The front end of a ball screw stands free inside a hollow piston rod. Something must keep it from whipping and touching the rod. Datum: the shoulder at the screw's front end.

- Ahead of the shoulder, the screw has a plain tip 9.92 mm across and 8.3 mm long.
- The shoulder is 16 mm across; a steel washer of the same diameter closes the tip and must clamp on the tip itself.
- The rod's bore is 17 mm H8, in steel.
- The screw turns at up to 3,000 rpm while the rod slides 90 mm over it at 250 mm/s.
- Only light side load; the thrust goes elsewhere.
- Little grease reaches this place.
- 400 a year.

Steel slides and turns here with little grease, so I choose acetal. Turned from bar, with both diameters in one chucking, it needs no mould.

The outside is 16.8 mm: it stands 0.4 mm proud of the 16 mm screw and washer, so the plastic touches the rod first, and 0.1 mm a side stays free in the bore. The 10 mm bore has 0.08 mm of play on the tip. The sleeve can therefore turn on the screw or in the rod, whichever drags less. If it turns with the screw, its rim runs at π x 0.0168 x 50 = 2.6 m/s.

Its length is 8 mm on an 8.3 mm tip. The washer then clamps steel on steel and leaves the sleeve loose. Chamfers of 0.5 mm outside lead it into the rod.

The part in OpenSCAD (millimetres):

```openscad
// Tip sleeve. z = 0 is its front end and z runs to the rear, so the screw's shoulder is at z = 8.

$fn = 96;

LEAD_IN = 0.5;  // chamfer on the outside edges
EDGE_BREAK = 0.3;
ROD_BORE = 17;
TIP_D = 10;
SLEEVE_L = 8;  // shorter than the tip, so that the end washer clamps on steel
SLEEVE_PLAY = 0.2;

// The section to revolve about z, through [diameter, z] points.
module half_section(points) {
    polygon([for (p = points) [p[0] / 2, p[1]]]);
}

sleeve_d = ROD_BORE - SLEEVE_PLAY;

rotate_extrude()
    half_section([
        // outside, front to rear
        [sleeve_d - 2 * LEAD_IN, 0],
        [sleeve_d, LEAD_IN],
        [sleeve_d, SLEEVE_L - LEAD_IN],
        [sleeve_d - 2 * LEAD_IN, SLEEVE_L],
        // bore, rear to front
        [TIP_D + 2 * EDGE_BREAK, SLEEVE_L],
        [TIP_D, SLEEVE_L - EDGE_BREAK],
        [TIP_D, EDGE_BREAK],
        [TIP_D + 2 * EDGE_BREAK, 0]
    ]);
```
